Needed: a small upright slide that drives a knife through polyester film, 12 × 0.3 mm, about 1,800 times an hour. A cam lifts it 3 mm. Datum: the follower's axis at rest, and the face of the machine plate that the slide runs on.
- Follower: ring 26 × 12 mm, 25 to 37 mm from the plate; its 10 mm stud is 23 mm long and points to the plate, the first 11 mm plain, the rest threaded M10 × 1.
- Knife: 58 × 16 × 4 mm. Its lower end is 72.3 mm above the axis and its flat side 9.02 mm from the plate.
- A bronze guide covers 30 to 65 mm above the axis, with a way 16.1 mm wide and 13.05 mm deep.
- Two return springs, 10 mm outside and 30 mm long as fitted, stand 20 mm either side of the middle, 6.5 mm from the plate, and push down from seats 7 mm deep in the guide.
- A bridge lies 111 mm above the axis.
- Cutting force about 250 N. 40 a year.

The knife's place depends on two faces, so this is one piece of C45, milled, with the sliding face and the knife's seat ground.

A stem 16 mm wide and 13 mm thick fits the guide's way. It ends 104.3 mm above the follower, which leaves 3.7 mm under the bridge at full lift. Its top 32 mm are cut back to 9.02 mm from the plate. The knife lies in this recess and stands on the step at 72.3 mm, so the cutting force goes into the step and not into the screws. Two M4 threads only hold the knife flat.

The seat is measured from the sliding face, as the slide runs on the plate. No running play is taken off that face: 0.05 mm less there would leave the seat only 8.97 mm above it, and carry the knife 0.05 mm too near the plate. The stem is 13.00 mm thick, and the way's depth of 13.05 mm gives the 0.05 mm of play.

At the foot, a crossbar 56 mm wide carries both springs in seats 10.5 mm across and 3 mm deep. The corners between bar and stem have R5.5.

An 18 mm boss carries the follower's bore out to 24 mm from the plate, enough for its stud. The bore is reamed to 10 H7 through the boss, 11 mm deep, and tapped M10 × 1 through the bar, as there is no room for a nut behind it.

The model, in OpenSCAD:

```openscad
// Cutter slide. Its origin is on its roller's axis, in the face that slides on the machine plate; the guide's way has the play.
//
// With guide and roller unscrewed it drops behind its cam until the knife is out of the bridge, and leaves sideways.

$fn = 96;

eps = 0.01;

BRIDGE_TOP = -84;
ROLLER_W = -215;
FOLLOWER_STUD = [10, 23];
FOLLOWER_SEAT = 24;
CUTTER_T = 13;
CUTTER_W = 16;
CUTTER_EDGE = 4;
CUTTER_SPRING_V = 20;
SPRING_SEAT = 10.5;
CUTTER_L = 58;
CUTTER_LAP = 32;
CUTTER_SCREWS = [9, 24];
CUTTER_SEAT = [BRIDGE_TOP - 0.7 - CUTTER_L - ROLLER_W, CUTTER_T - CUTTER_EDGE + 0.02];  // above the roller, and off the mid plate
CUTTER_YOKE = 20;
SPRING_SINK = 7;
YOKE_FILLET = 5.5;

step = CUTTER_SEAT[0];
seat = CUTTER_SEAT[1];

module outline() {
    // rounds only the inner corners between arm and yoke
    offset(r = -YOKE_FILLET) offset(delta = YOKE_FILLET) {
        translate([-CUTTER_W / 2, 0])
            square([CUTTER_W, step + CUTTER_LAP]);
        square([2 * (CUTTER_SPRING_V + 8), CUTTER_YOKE], center = true);
    }
}

module slide() {
    difference() {
        union() {
            linear_extrude(CUTTER_T) outline();
            translate([0, 0, CUTTER_T - eps])
                cylinder(d = CUTTER_YOKE - 2, h = FOLLOWER_SEAT - CUTTER_T + eps);
        }

        // knife seat and its screws
        translate([-CUTTER_W, step, seat])
            cube([2 * CUTTER_W, CUTTER_LAP + 1, CUTTER_T - seat + 1]);
        for (v = CUTTER_SCREWS)
            translate([0, step + v, -eps])
                cylinder(d = 4, h = seat + 2 * eps);

        // follower stud: reamed through the boss, M10 x 1 through the bar
        translate([0, 0, -eps])
            cylinder(d = FOLLOWER_STUD[0], h = FOLLOWER_SEAT + 2 * eps);

        // spring seats
        for (x = [-CUTTER_SPRING_V, CUTTER_SPRING_V])
            translate([x, SPRING_SINK, CUTTER_T / 2])
                rotate([-90, 0, 0])
                    cylinder(d = SPRING_SEAT, h = CUTTER_YOKE / 2 - SPRING_SINK + eps);
    }
}

slide();
```
